- Upper bearing for a micro servo's output shaft, and the end stop that saves the angle sensor when someone forces the horn.
- Datum: output axis; z = 0 at the bearing's lower end, mm.
- Seat in the plastic cover: Ø6.97, flat 3.1 from the axis at 45° with its corners rounded to radius 1.6, closed at z 2.0 except for a Ø4.4 hole. Entry is from below.
- Shaft: acetal, Ø4.0, up to 750 degrees/s, with 34 N sideways at stall.
- Lug on the shaft: reaches radius 2.8, spans 40°, rises to z 1.15, points to -y at mid-travel. Stop it 90° to each side; it pushes with 78 N mm.
- Greased, sometimes damp. Cheap and well under 0.2 g.
- 200,000 a year.

A ball bearing of this size is dearer, heavier and has no stops. A moulded PA6 ring does both jobs and runs well on acetal.

The outside is Ø7.0, a 0.03 press in the seat, and the flat keeps the stop torque from turning it. The bore is moulded at Ø4.06. The press closes it by 0.03 at most, which leaves 0.03 to 0.06 of running play while the ring is dry. Damp air can swell PA6 by 1%: 0.07 on the outside, 0.04 on the bore. A seat that didn't give would turn the 0.07 inward and take 0.07 - 0.04 = 0.03 of play, which is all there is at worst. The plastic seat does give, but how far is untested: turn the shaft in pressed-in bushes that have lain in damp air before the bore is released. If it drags, the mould needs a thicker core pin.

The stop is a track in the underside, 1.35 deep and out to radius 2.9. It spans 220°: 180° of travel plus the lug's 40°. At stall the lug presses 32 N on 0.77 x 1.15 of end face, or 36 MPa.

Above the track 0.65 of full ring remains. With 34 N on it, that is 34 / (4 x 0.65) = 13 MPa, acceptable for brief stalls.

A second flat, 2.9 from the axis, carries the gate, so its stub stays off the seat's wall. Lead-ins of 0.15 ease the bush in and the shaft through.

The model, in build123d:

```python
"""Output bush."""

import math
from build123d import *

PLAY = 0.1  # room for a moulding's scatter
STOP_TRAVEL = 180
KEY_FLAT, KEY_ANGLE, SEAT_CORNER_R = 3.1, 45, 1.6  # flat that keys the bush
JOURNAL_D = 4.0
LUG_R, LUG_ARC, LUG_HIGH, LUG_ANGLE = 2.8, 40, 1.25, 270
BUSH_D = 7.0
BUSH_LONG = 2.0
BUSH_PLAY = 0.06
BUSH_LEAD = 0.15
GATE_FLAT = 2.9  # keeps the stub of the bush's gate off the seat's wall


def polar(r, degrees):
    return r * math.cos(math.radians(degrees)), r * math.sin(math.radians(degrees))


def top_edges(part):
    return part.faces().filter_by(Plane.XY).sort_by(Axis.Z)[-1].outer_wire().edges()


def rims(part, d, z):
    """The round edges of that diameter at that height."""
    return part.edges().filter_by(GeomType.CIRCLE).filter_by(lambda e: abs(2 * e.radius - d) < 0.005 and abs(e.arc_center.Z - z) < 0.005)


def sector(inner, outer, middle, arc):
    """A piece of a ring, centred on the angle middle."""
    with BuildSketch() as ring:
        with BuildLine():
            arcs = [CenterArc((0, 0), r, middle - arc / 2, arc) for r in (inner, outer)]
            for end in (0, 1):
                Line(arcs[0] @ end, arcs[1] @ end)
        make_face()
    return ring.sketch


def flatted(d, flat, angle=0, corner_r=0):
    """A circle with a flat that far from its centre, toward the given angle."""
    with BuildSketch() as outline:
        Circle(d / 2)
        with Locations(polar(flat, angle)):
            Rectangle(d, d, rotation=angle, align=(Align.MIN, Align.CENTER), mode=Mode.SUBTRACT)
        if corner_r:
            fillet(outline.vertices().filter_by(lambda v: abs(Vector(v).dot(Vector(polar(1, angle))) - flat) < 0.001), corner_r)
    return outline.sketch


outline = flatted(BUSH_D, KEY_FLAT, KEY_ANGLE, SEAT_CORNER_R + PLAY)
with BuildPart() as bush:
    extrude(outline, amount=BUSH_LONG, dir=(0, 0, 1))
    split(bisect_by=Plane.ZX.offset(GATE_FLAT), keep=Keep.BOTTOM)
    chamfer(top_edges(bush), BUSH_LEAD)
    Hole((JOURNAL_D + BUSH_PLAY) / 2)
    chamfer(rims(bush, JOURNAL_D + BUSH_PLAY, 0), BUSH_LEAD)
    # the track of the output's lug, whose ends are the stops
    with BuildSketch():
        add(sector(JOURNAL_D / 4, LUG_R + PLAY, LUG_ANGLE, STOP_TRAVEL + LUG_ARC))
    extrude(amount=LUG_HIGH + PLAY, mode=Mode.SUBTRACT)

result = bush.part
```
